Design the reinforcement for the corner of a rack door where its hinge pin comes out. The door is a tray of 1.2 mm steel sheet, 19 mm deep. A 6 mm pin passes through its end flange, 10 mm behind the front face and 6.8 mm from the inner face of the side flange. Outside, the door rests on a bush flange of 12 mm diameter round that pin. With someone pressing on the open door, the corner carries 385 N down and 110 N sideways. The bend between front face and end flange takes up the first 3.2 mm behind the face. Inside, a stop on the pin comes within 4 mm of the door's end. Four corners in each cabinet make 12,000 pieces a year.

The end flange alone would bend under the bush, so a flat plate is welded to its inside. At 2 mm thick it clears the pin's stop by 0.8 mm. Even counted as two loose layers, 1.2 and 2 mm together are (1.2³ + 2³) / 1.2³, or 5.6 times as stiff as the flange alone.

The plate is 32 × 15 mm. One edge lies 6.8 mm from the hole's centre and so meets the side flange, where a weld passes load into the door's side. The front edge is also 6.8 mm away and stops just where the bend begins, so the plate lies flat. That leaves 3.6 mm of steel beside the 6.4 mm hole. The long side runs inboard and spreads the load along the flange. It is DC01 like the door, pierced and blanked in one die stroke, with 1 mm corners.

The part in OpenSCAD (millimetres):

```openscad
// Hinge plate. The pin's hole at the origin.

$fn = 96;

BEND_R = 2;  // inside radius, or the thickness if that is more
DOOR_W = 595;
DOOR_T = 1.2;
PIN_X = DOOR_W / 2 - 8;
PIN_DEEP = 10;
PIN_HOLE = 6.4;
// doubles the flange, and ties it to the side
PLATE_W = 32;
PLATE_H = 15;
PLATE_T = 2;
PLATE_EDGE = DOOR_W / 2 - DOOR_T - PIN_X;
PLATE_R = 1;
eps = 0.01;

function bend_r(t) = max(BEND_R, t);

// How far a square bend reaches in from the outer faces.
function bend(t) = bend_r(t) + t;

module plate() {
    difference() {
        translate([PLATE_EDGE - PLATE_W / 2, PIN_DEEP - bend(DOOR_T) - PLATE_H / 2, -PLATE_T])
            linear_extrude(PLATE_T)
                offset(r = PLATE_R) offset(delta = -PLATE_R)
                    square([PLATE_W, PLATE_H], center = true);
        translate([0, 0, -PLATE_T - eps])
            cylinder(d = PIN_HOLE, h = PLATE_T + 2 * eps);
    }
}

plate();
```
